Each battery bay of a charging station has a panel at both ends that holds the guide a battery slides down. Measured from the station's middle and the ground, the opening in the welded steel frame runs from 133 to 245 mm across and up to 294 mm, with its upper inner corner rounded by the frame tube's bend of 36 mm centreline radius, and the frame's members are 20 mm wide. The guide takes four 3.5 mm screws from behind, 150 and 212 mm across, at heights of 240 and 270 mm; the two sides of the station are mirror images, guides for other batteries may follow, and 400 panels are needed a year, outdoors.

The panel only has to hold a guide against a battery's nudges, so 1.2 mm steel sheet does, welded to the frame and powder coated with it.

It stays flat on purpose. With no flange it has no hand: turned over, the same blank fits the mirrored bay, and one laser program serves all four places.

The blank is 128 x 172 mm. It overlaps the frame by 8 mm at each side and 6 mm at the top, enough for a lap weld without exact fitting. Its upper inner corner has a 33 mm radius, so it follows the tube's bend and stays on the metal there. It stops 128 mm above the ground and leaves the bay open below.

Four 4 mm holes take the guide's screws. Four more, 140 and 181 mm across at the same heights, are there for guides of other batteries; by laser they cost next to nothing.

The model, in build123d:

```python
"""Bay panel, lying flat: x runs outward from the station's middle, y up from the ground."""

from build123d import *

SQUARE = 20
STATION_W = 530
POST_X = (STATION_W - SQUARE) / 2
STIRRUP_X = 123
STIRRUP_BEND = 36
SKIN_T = 1.2
BAY_X, PANEL_Z, PANEL_SCREWS = 181, (128, 300), (31, 240, 270)
SUB = Mode.SUBTRACT
PANEL_HOLES = [(BAY_X + s * PANEL_SCREWS[0], z) for s in (1, -1) for z in PANEL_SCREWS[1:]]

with BuildPart() as panel:
    with BuildSketch() as outline:
        with Locations((STIRRUP_X + 2, PANEL_Z[0])):
            Rectangle(POST_X - STIRRUP_X - 4, PANEL_Z[1] - PANEL_Z[0], align=Align.MIN)
        fillet(outline.vertices().group_by(Axis.Y)[-1].sort_by(Axis.X)[0], STIRRUP_BEND - 3)
        with Locations(*PANEL_HOLES):
            Circle(2, mode=SUB)
        with Locations(*[(x, z) for x in (BAY_X, BAY_X - 41) for z in PANEL_SCREWS[1:]]):
            Circle(2, mode=SUB)  # for the guides of other batteries
    extrude(amount=SKIN_T)

result = panel.part
```
